Your piece is one sheet of a servo rotor's core. 140 of them make 70 mm, which comes to 2.8 million a year.

The core is pressed on a knurled shaft seat of 32.04 mm. Round it go ten glued arc magnets a row, each spanning 30° with an inner radius of 35.5 mm and a thickness of 3.5 mm; allow 0.05 mm for the glue. The magnets must land evenly spaced without a jig, since uneven spacing makes the torque ripple. Plates at both ends have five 5 mm holes on a 50 mm circle for balancing putty, and these should carry on into the core.

The core passes 28.7 N m of peak torque from magnets to shaft at up to 3000 rpm.

The core carries the magnets' flux, so it is electrical steel, 0.5 mm M400-50A, with a phosphate coat that insulates the sheets from each other. At this number a progressive die is the obvious tool: holes first, then the bore, then the outline.

The outside is 70.9 mm, which leaves the glue its 0.05 mm under each magnet. Ten ribs on the rim do the spacing. Neighbouring magnets stand 3.7 mm apart at their inner edge, and a 3.4 mm rib leaves about 0.16 mm a side. The ribs are 1 mm high against 3.5 mm of magnet, enough to locate them.

The 32 mm bore is 0.04 mm under the knurl. At peak torque the whole core passes 28.7 / 0.016 = 1.8 kN there, or 13 N a sheet. Five 5 mm holes line up with the end plates'.

The model, in CadQuery:

```python
"""Rotor lamination. Ten ribs space the magnets"""

import math
import cadquery as cq

SHEET = 0.5
POLES = 10
MAGNET_BORE = 71
MAGNET_GLUE = 0.05
CORE_D, CORE_BORE = MAGNET_BORE - 2 * MAGNET_GLUE, 32
CORE_RIB, CORE_HOLES, CORE_HOLE_CIRCLE, CORE_HOLE_D = (3.4, 1), 5, 50, 5


def polar(radius, angle):
    return radius * math.cos(math.radians(angle)), radius * math.sin(math.radians(angle))


def circle_of(diameter, angles):
    return [polar(diameter / 2, a) for a in angles]


CORE_POINTS = circle_of(CORE_HOLE_CIRCLE, [360 / CORE_HOLES * k for k in range(CORE_HOLES)])

rib = (
    cq.Workplane("XY")
    .box(2 * CORE_RIB[1], CORE_RIB[0], SHEET, centered=(True, True, False))
    .edges("|Z")
    .fillet(0.4)
    .val()
)

lamination = (
    cq.Workplane("XY")
    .circle(CORE_D / 2)
    .circle(CORE_BORE / 2)
    .extrude(SHEET)
    .polarArray(CORE_D / 2, 180 / POLES, 360, POLES)
    .eachpoint(lambda loc: rib.moved(loc), combine=True)
)

holes = cq.Workplane("XY").pushPoints(CORE_POINTS).circle(CORE_HOLE_D / 2).extrude(SHEET)

result = lamination.cut(holes)
```
